Gloved users pull a freezer drawer by a handle that must fold almost flat against its front wall. The wall carries two fixed loops to hinge it: their centres are 44 mm to each side of the middle, each is 9.5 mm wide, and the opening under each is 3.3 mm high. A card holder, 71 mm wide, lies between the loops and reaches from 8.5 mm above the hinge line to 26.5 mm below it; its card should stay readable while the handle rests. At rest the handle may stand no more than 12 mm off the wall. When frost holds the drawer, the pull at the middle of the grip reaches 100 N, and no lasting bend is allowed at temperatures down to -86 °C. The handle goes in after the loops are formed. A year's supply is 3,000.

A U of 3 mm wire passes under the loops and needs no other hinge. At 100 N each loop holds 50 N at its outer edge, 48.75 mm from the middle, so the grip sees 50 × 48.75 / 2.65 = 920 MPa. That calls for hard-drawn 301 spring wire, which yields at about 1,200 MPa. The same spring lets the legs spread to fit one end after the other.

The legs are 107 mm apart, which leaves 104 mm for a gloved hand and keeps them outside the card. The grip hangs 28 mm below the hinge, just under the card's holder. A 4 mm crank in the legs holds it 4 mm off the wall, so that a fingertip can hook its edge, and the whole stands only 7 mm out.

The ends turn in by 16.5 mm, through the loops and onto the wall beyond. CNC bending sets the inside radius at 4.5 mm, 1.5 times the wire. The ends are chamfered.

CAD program (FreeCAD, mm):

```python
"""Bail."""

import FreeCAD as App
import Part
from FreeCAD import Vector
from math import cos, radians, tan

WIRE, WIRE_R, WIRE_CHAMFER = 3, 6, 0.3
BAIL_W, BAIL_DROP = 107, 28
BAIL_END = 16.5  # straight through the loop and onto the wall beyond
KNEE, CRANK, CRANK_ANGLE = 10, 4, 25


def bail_corners():
    """Middle line of the hanging bail; it turns about y, and -x is away from the wall."""
    y, knee = BAIL_W / 2, KNEE + CRANK / tan(radians(CRANK_ANGLE))
    half = [(0, y - BAIL_END, 0), (0, y, 0), (0, y, -KNEE), (-CRANK, y, -knee), (-CRANK, y, -BAIL_DROP)]
    return half + [(x, -y, z) for x, y, z in reversed(half)]


def fillet_polyline(points, radius):
    """Wire through the points, with its corners rounded."""
    edges = []
    start = points[0]
    for before, corner, after in zip(points, points[1:], points[2:]):
        u = (corner - before).normalize()
        v = (after - corner).normalize()
        half_turn = u.getAngle(v) / 2
        setback = radius * tan(half_turn)
        arc_start = corner - u * setback
        arc_end = corner + v * setback
        arc_mid = corner + (v - u).normalize() * (radius / cos(half_turn) - radius)
        edges.append(Part.LineSegment(start, arc_start).toShape())
        edges.append(Part.Arc(arc_start, arc_mid, arc_end).toShape())
        start = arc_end
    edges.append(Part.LineSegment(start, points[-1]).toShape())
    return Part.Wire(edges)


corners = [Vector(*p) for p in bail_corners()]
path = fillet_polyline(corners, WIRE_R)
profile = Part.Wire([Part.makeCircle(WIRE / 2, corners[0], Vector(0, 1, 0))])
bail = path.makePipeShell([profile], True, False)

# rims of the two wire ends
end_y = BAIL_W / 2 - BAIL_END
rims = [e for e in bail.Edges if abs(abs(e.CenterOfMass.y) - end_y) < 0.01]
bail = bail.makeChamfer(WIRE_CHAMFER, rims)

result = bail
Part.show(result)
```
